A drone's tail cone, with the fin on which the tail stands, is built from two halves, and this is the right one. From the fuselage axis it runs from y −438.5, where it is 57 mm wide to the side, to a motor at y −815, where its radius is 25; the fin reaches down to z −230 and is about 10 mm thick in all. Frames stand inside at y −440 and −585, and a satellite receiver 38 mm across lies under the spine at y −507. An 8 mm tail spar enters the flank near y −733, rising at 30 degrees, and beside it, near y −703, the tail servo's lead passes through a 6 mm hole. The motor's mount pushes on the cone's end with about 75 N, and two M3 radial screws on this side hold it. A latch sits on the flank and one on the keel, both at y −452, with 2.5 mm rivets. Motor leads leave through a 12 mm grommet hole at y −758, 28 degrees below level, and 250 mm² of cooling air leaves per side. The fin takes 30 N in a landing, and a lattice pasted inside it hands this load to the cone through two rings, at y −643 and −712. We need 100 a year.

The fin decides where the cone is split. In a shell parted at mid-height it would be a pocket 10 mm wide and some 200 deep, into which no sheet can be drawn. Split down the middle, each half has only about 5 mm of fin to form, and it leaves the mould sideways.

It is vacuum-formed from ABS with a 1.0 mm wall. A hollow mould keeps the outside true, and the frames inside are bedded in paste. A 3 mm fillet between fin and cone lets the sheet flow round the corner and spreads the landing load.

The rear end is trimmed square to the thrust line, so the motor's mount seats flat. Four slots of 15 x 5 mm behind y −650 let out the air through some 280 mm². Rivet, screw, spar and lead holes are drilled after forming. Half of a low round pad on the spine, 41 mm across, is formed in.

CAD program (CadQuery, mm):

```python
"""Right cone half."""

import math
import cadquery as cq

BOND = 0.08  # half of the glue line between two shells
SEAM = 0.5  # gap round a hatch or a panel that comes off
BODY = cq.Location((0, 0, 179.5), (1, 0, 0), -3.7)
NOSE, CONE_SEAM, TAIL_END = 457, -438, -815
HULL_ROWS = [  # y, half width, height above the axis, depth below it, fullness above, fullness below
    (NOSE, 0, 0, 0, 2.1, 2.2),
    (436, 44, 40, 29, 2.1, 2.4),
    (397, 68, 65, 44, 2.2, 2.5),
    (328, 87, 88, 55, 2.2, 2.7),
    (250, 98, 100, 63, 2.2, 2.7),
    (160, 105, 106, 70, 2.2, 2.7),
    (60, 106, 105, 74, 2.2, 2.7),
    (-60, 103, 97, 77, 2.2, 2.7),
    (-180, 93, 85, 77, 2.2, 2.7),
    (-300, 78, 72, 73, 2.2, 2.7),
    (CONE_SEAM, 57, 58, 59, 2.2, 2.5),
    (-600, 37, 42, 40, 2.1, 2.1),
    (-720, 29, 32, 30, 2, 2),
    (TAIL_END, 25, 25, 25, 2, 2),
]
CONE_WALL = 1.0
CONE_PAD = (-507, 41)
PAD_RISE = 1.5
FIN_ROWS = [  # z, leading edge, trailing edge, thickness in % of the chord
    (-16, -598, -799, 10),
    (-32, -610, -800, 6.5),
    (-50, -624, -802, 5.2),
    (-75, -644, -804, 5),
    (-105, -667, -807, 5),
    (-135, -691, -810, 5),
    (-162, -712, -813, 5),
    (-185, -731, -815, 5),
    (-204, -748, -817, 5),
    (-217, -764, -818, 4.6),
    (-225, -780, -819, 3.6),
    (-229.7, -796, -819, 1),
]
FIN_BLEND = 3
GILLS, GILL_Y, GILL_Z, GILL_PITCH, GILL_SIZE, GILL_LEAN = 4, -657, -7, 12, (15, 5), 55
STATIONS = (0, 0.02, 0.052, 0.1, 0.167, 0.253, 0.36, 0.49, 0.64, 0.72, 0.81, 0.9, 1)
FOIL_STEPS = [0, 0.1, 0.2, 0.3, 0.4, 0.5, *(math.sqrt(s) for s in STATIONS[6:])]
TAIL_FOIL = (0, 1.28, 2.42, 3.38, 4.08, 4.46, 4.44, 4.02, 3.06, 2.38, 1.61, 0.85, 0)
TAIL_RISE = 30
TAIL = cq.Location((0, 0, 228), (0, 1, 0), -TAIL_RISE)
TOGGLES = (21, 159, 270)
TOGGLE_Y = -452
RIVET_PITCH = 9
RIVET_HOLE = 2.6
TAIL_SPAR_Y = -730
TAIL_SPAR = (8, 6, 317)
TAIL_PLUG_Y = -700
PUSHER = cq.Location(cq.Plane((BODY * cq.Location((0, TAIL_END, 0))).toTuple()[0], (1, 0, 0), (0, -1, 0)))  # z points aft, level
MOUNT_SPIGOT = (44.5, 12)
MOUNT_SCREW_Z = -6
LEAD_AT = (-758, -28)
LEAD_HOLE = 12


def between(a, b, share):
    return a + (b - a) * share


def through(xs, values, x):
    """The value at x of a smooth curve through a table."""
    k = min(max(sum(v <= x for v in xs) - 1, 0), len(xs) - 2)

    def slope(i):
        j = min(max(i, 1), len(xs) - 2)
        before, after = ((values[n + 1] - values[n]) / (xs[n + 1] - xs[n]) for n in (j - 1, j))
        return before + (after - before) * (2 * xs[i] - xs[j - 1] - xs[j]) / (xs[j + 1] - xs[j - 1])

    step = xs[k + 1] - xs[k]
    t = (x - xs[k]) / step
    return (1 + 2 * t) * (1 - t) ** 2 * values[k] + t * t * (3 - 2 * t) * values[k + 1] + step * t * (1 - t) * ((1 - t) * slope(k) - t * slope(k + 1))


def ring(run, steps, *corners):
    """A closed outline: a spline through a run of points, and lines by way of the corners back to its start."""
    run = [cq.Vector(p) for p in run]
    stops = [run[-1], *(cq.Vector(p) for p in corners), run[0]]
    edges = [cq.Edge.makeSpline(run, parameters=steps)]
    edges += [cq.Edge.makeLine(a, b) for a, b in zip(stops, stops[1:])]
    return cq.Wire.assembleEdges(edges)


def hull_row(y, inset=0):
    """Half width, height, depth and the two fullnesses of the fuselage at y, so far inside its skin."""
    roots, columns = [math.sqrt(NOSE - row[0]) for row in HULL_ROWS], list(zip(*HULL_ROWS))

    def size(k, at):
        return through(roots, columns[k], math.sqrt(max(NOSE - at, 0)))

    leans = [math.radians(a) for a in range(-20, 91, 2)] if inset > 0 else [0]
    return (*(min(size(k, y + inset * math.sin(a)) - inset * math.cos(a) for a in leans) for k in (1, 2, 3)), size(4, y), size(5, y))


def hull_point(y, angle, inset=0):
    """A point of the section at y; the angle runs from the right flank over the spine."""
    half, top, bottom, above, below = hull_row(y, inset)
    c, s = math.cos(math.radians(angle)), math.sin(math.radians(angle))
    high, power = (top, above) if s >= 0 else (bottom, below)
    reach = (abs(c) ** power + abs(s) ** power) ** (-1 / power)
    return cq.Vector(half * c * reach, y, high * s * reach)


def hull_width(y, z):
    half, top, bottom, above, below = hull_row(y)
    high, power = (top, above) if z >= 0 else (bottom, below)
    return half * max(1 - (abs(z) / high) ** power, 0) ** (1 / power)


def on_hull(y, angle):
    """A place on the skin, z outward and y forward."""
    ahead = hull_point(y + 1, angle) - hull_point(y - 1, angle)
    round_it = hull_point(y, angle + 1) - hull_point(y, angle - 1)
    out = ahead.cross(round_it).normalized()
    return cq.Location(cq.Plane(hull_point(y, angle), ahead.cross(out), out))


def pad(y, diameter, inset=0):
    """A round antenna pad that lies along the spine."""
    depth = 14
    radius = diameter / 2 - 1 - 0.8 * inset
    cone = cq.Solid.makeCone(radius + 0.5 * depth, radius, depth, cq.Vector(0, 0, -depth))
    return cone.moved(on_hull(y, 90) * cq.Location((0, 0, PAD_RISE - inset)))


def foil(nose, tail, ordinates, share=1, wall=0, inset=0):
    """One face of an aerofoil as (y, height). With inset: the room behind a wall of that thickness."""
    start = nose - 0.5 * inset
    return [(between(start, tail, s), BOND + wall - inset + (nose - tail) * o * share / 100) for s, o in zip(STATIONS, ordinates)]


def cone_shell(inset=0, past=0):
    """The right half of the fuselage's tail; `past` carries its rim on beyond the parting."""
    count, front, rear = 10, CONE_SEAM - SEAM + 8 * past, TAIL_END - 3 - 8 * past
    angles = range(-120, 121, 10)
    sections = []
    for k in range(count + 1):
        y = between(front, rear, k / count)
        sections.append(ring([hull_point(y, a, inset) for a in angles], list(range(len(angles)))))
    right = cq.Solid.makeBox(200, 2000, 400, cq.Vector(BOND - past, -1000, -200))
    return cq.Workplane(obj=cq.Solid.makeLoft(sections)).intersect(right)


def fin(inset=0, past=0):
    """The right half of the ventral fin."""
    sections = []
    for z, nose, tail, thick in FIN_ROWS[:-1] if inset > 0 else FIN_ROWS:
        face = [(h, y, z) for y, h in foil(nose, tail + inset, TAIL_FOIL, thick / 9, CONE_WALL, inset)]
        sections.append(ring(face, FOIL_STEPS, (BOND - past, *face[-1][1:]), (BOND - past, *face[0][1:])))
    return cq.Solid.makeLoft(sections)


def cone(inset=0, past=0):
    """The right half of the tail cone, with the fin and the antenna pad."""
    right = cq.Solid.makeBox(100, 2000, 200, cq.Vector(BOND - past, -1000, 0))
    cap = cq.Workplane(obj=pad(*CONE_PAD, inset)).intersect(right)
    half = cone_shell(inset, past).union(fin(inset, past))
    root = hull_point(sum(FIN_ROWS[1][1:3]) / 2, -80)
    edge = min(half.edges().vals(), key=lambda e: (e.positionAt(0.5) - root).Length)
    return half.newObject([edge]).fillet(FIN_BLEND + inset).union(cap)


ACROSS = cq.Location(cq.Plane.named("YZ"))  # for the holes of the tail's spar and lead: x runs forward, y up, z out to the right


def mount_screw(angle):
    """A radial screw of the pusher's mount, its head on the tail cone."""
    place = PUSHER * cq.Location((0, 0, 0), (0, 0, 1), angle) * cq.Location((0, 0, MOUNT_SCREW_Z), (0, 1, 0), 90)
    in_body = BODY.inverse * place
    reach = MOUNT_SPIGOT[0] / 2

    def inside(dx):
        x, y, z = (in_body * cq.Location((dx, 0, reach))).toTuple()[0]
        return abs(x) < hull_width(round(y, 1), z)

    while any(inside(dx) for dx in (-2.8, 0, 2.8)):
        reach += 0.02
    return place * cq.Location((0, 0, reach))


TOGGLE_PLACES = [on_hull(TOGGLE_Y, a) * cq.Location((0, 0, 0.05)) for a in TOGGLES]
RIVET_XS = (-RIVET_PITCH / 2, RIVET_PITCH / 2)
MOUNT_ANGLES = (45, 135, 225, 315)
LEAD_PLACE = on_hull(*LEAD_AT)


def drill(place, diameter, depth):
    """A hole from a little above a place down along its -z."""
    return cq.Solid.makeCylinder(diameter / 2, depth + 2, cq.Vector(0, 0, -depth)).moved(place)


def gills():
    return (
        cq.Workplane("YZ")
        .pushPoints([(GILL_Y - k * GILL_PITCH, GILL_Z) for k in range(GILLS)])
        .slot2D(*GILL_SIZE, -GILL_LEAN)
        .extrude(60)
    )


def tail_holes():
    """Places and diameters of the holes for a tail panel's spar and lead, in the fuselage's frame."""
    return [(BODY.inverse * TAIL * cq.Location((34, y, 0)) * ACROSS, d) for y, d in ((TAIL_SPAR_Y, TAIL_SPAR[0] + 0.5), (TAIL_PLUG_Y, 6))]


def cone_holes():
    """Every drilled hole of the right half but the one for the pusher's leads: place, diameter, depth."""
    rivets = [TOGGLE_PLACES[0] * cq.Location((x, 0, 0)) for x in RIVET_XS]
    rivets += [p for p in (TOGGLE_PLACES[2] * cq.Location((x, 0, 0)) for x in RIVET_XS) if p.toTuple()[0][0] > 0]
    screws = [BODY.inverse * mount_screw(a) for a in (MOUNT_ANGLES[0], MOUNT_ANGLES[3])]
    return [(p, RIVET_HOLE, 4) for p in rivets] + [(p, 3.4, 4) for p in screws] + [(p, d, 12) for p, d in tail_holes()]


def cone_half():
    end = cq.Workplane("XY").box(80, 62, 20, centered=(True, True, False)).val()
    half = (
        cone()
        .cut(cone(CONE_WALL, 1))
        .cut(end.moved(BODY.inverse * PUSHER))  # the end, square to the thrust line
        .cut(gills())
    )
    for hole in cone_holes():
        half = half.cut(drill(*hole))
    return half


result = cone_half().cut(drill(LEAD_PLACE, LEAD_HOLE, 6))
```
